Measure down from the underside of a fixed flange, on the axis of a tow robot's swivel. Sizes in mm; angles from the rear, anticlockwise as seen from above.
- Keeps dust and fingers out of a power-off brake, 116 across, which hangs to 56 down, and the heads of its three screws to 61.
- The flange is 15 thick and has holes for three M4 screws from above, on a 128 circle at 60°, 180° and 300°.
- A stop plate swings past outside, from 4 to 14 down, with an inner radius of 69.5.
- The swivel's lower arm and its boss turn beneath, from 66.5 down. The arm's upright swings past outside, from 14 down, 70 from the axis at its nearest.
- The brake's lead, 4 thick, arrives at 180°, 31 down. At the same height a fitter must get a feeler gauge to the air gap, at -112°.
- It carries no load but knocks.
- 150 a year.

The stop plate rules out an outside flange, and the brake rules out an inside one. The screws therefore have to end in the wall itself, which makes this a thick tube and not a sheet cover.

I turn it from 6061 tube. The bore is 120 mm, 2 mm clear of the brake all round. The outside is 134 mm beside the stop plate, which leaves 2.5 mm there and a wall of 7 mm. That holds an M4 thread 12 mm deep in the end face, though only 1 mm of metal is left outside it. The lowest 16 mm are 136 mm across, 2 mm clear of the arm's upright.

At 60 mm long it covers the brake by 4 mm, all but the last 1 mm of its screws' heads, and stays 6.5 mm above the turning boss. The lower end is open, since the shaft comes out there.

Two 20 mm holes, 31 mm down, admit the lead and the feeler gauge. Both get a plug. Open round a lead of only 4 mm, the first would let in dust and a fingertip, so its plug is bored 4 mm, and slit so that it goes on round the lead once the cover is up.

CAD program (build123d, mm):

```python
"""Brake cover. The swivel's axis is z, pointing up, with the flange's underside at z = 469; x points to the rear."""

import math
from build123d import *

PITCH = {3: 0.5, 4: 0.7, 5: 0.8, 6: 1, 8: 1.25, 10: 1.5}
LEAD = 0.5  # chamfer of the lower outer edge
FLANGE_Z = 469
FLANGE_T = 15
COVER_D, COVER_WALL, COVER_Z, COVER_HOLE_D, COVER_HOLE_Z = 136, 8, 409, 20, 438
UP = (0, 0, 1)
RIGHT = (0, 1, 0)
REAR = (1, 0, 0)


def place(x, y, z, way=UP):
    return Plane((x, y, z), RIGHT if way[0] else REAR, way).location


def polar(r, angle, x=0, y=0):
    return x + r * math.cos(math.radians(angle)), y + r * math.sin(math.radians(angle))


def circle_of(count, d, z, way=UP, start=0):
    return [place(*polar(d / 2, start + k * 360 / count), z, way) for k in range(count)]


def raised(places, height):
    return [p * Pos(0, 0, height) for p in places]


FLANGE_TOP = FLANGE_Z + FLANGE_T
COVER_SCREWS = circle_of(3, COVER_D - COVER_WALL, FLANGE_TOP, start=60)
COVER_HOLES = [Rot(0, 0, a) * place(COVER_D / 2 - 1, 0, COVER_HOLE_Z, REAR) for a in (-112, 180)]
UNDER = (Align.CENTER, Align.CENTER, Align.MAX)


def outline(plane, *corners):
    """A polygon; a corner is (u, v), or (u, v, radius) where it is rounded."""
    with BuildSketch(plane) as sketch:
        Polygon(*[c[:2] for c in corners], align=None)
        for u, v, radius in (c for c in corners if len(c) == 3):
            fillet(sketch.vertices().sort_by_distance((u, v, 0))[0], radius)
    return sketch.sketch


def profile(*steps):
    """Half the section of a turned piece, from (diameter, z) corners."""
    return outline(Plane.XZ, *[(d / 2, z) for d, z in steps])


def drill(places, d, depth):
    with Locations(*places):
        Cylinder(d / 2, depth, align=UNDER, mode=Mode.SUBTRACT)


def tap(places, d, depth):
    """A blind thread, drilled three pitches deeper."""
    drill(places, d, depth)
    drill(places, d - PITCH[d], depth + 3 * PITCH[d])


bore, rim = COVER_D - 2 * COVER_WALL, COVER_Z + 16
with BuildPart() as cover:
    revolve(profile((bore, COVER_Z), (COVER_D - 1, COVER_Z), (COVER_D, COVER_Z + LEAD), (COVER_D, rim), (COVER_D - 2, rim), (COVER_D - 2, FLANGE_Z), (bore, FLANGE_Z)))
    tap(raised(COVER_SCREWS, -FLANGE_T), 4, 12)
    drill(raised(COVER_HOLES, 1), COVER_HOLE_D, COVER_WALL + 4)  # for a feeler gauge, and for the brake's lead; each gets a plug, the lead's bored and slit

result = cover.part
```
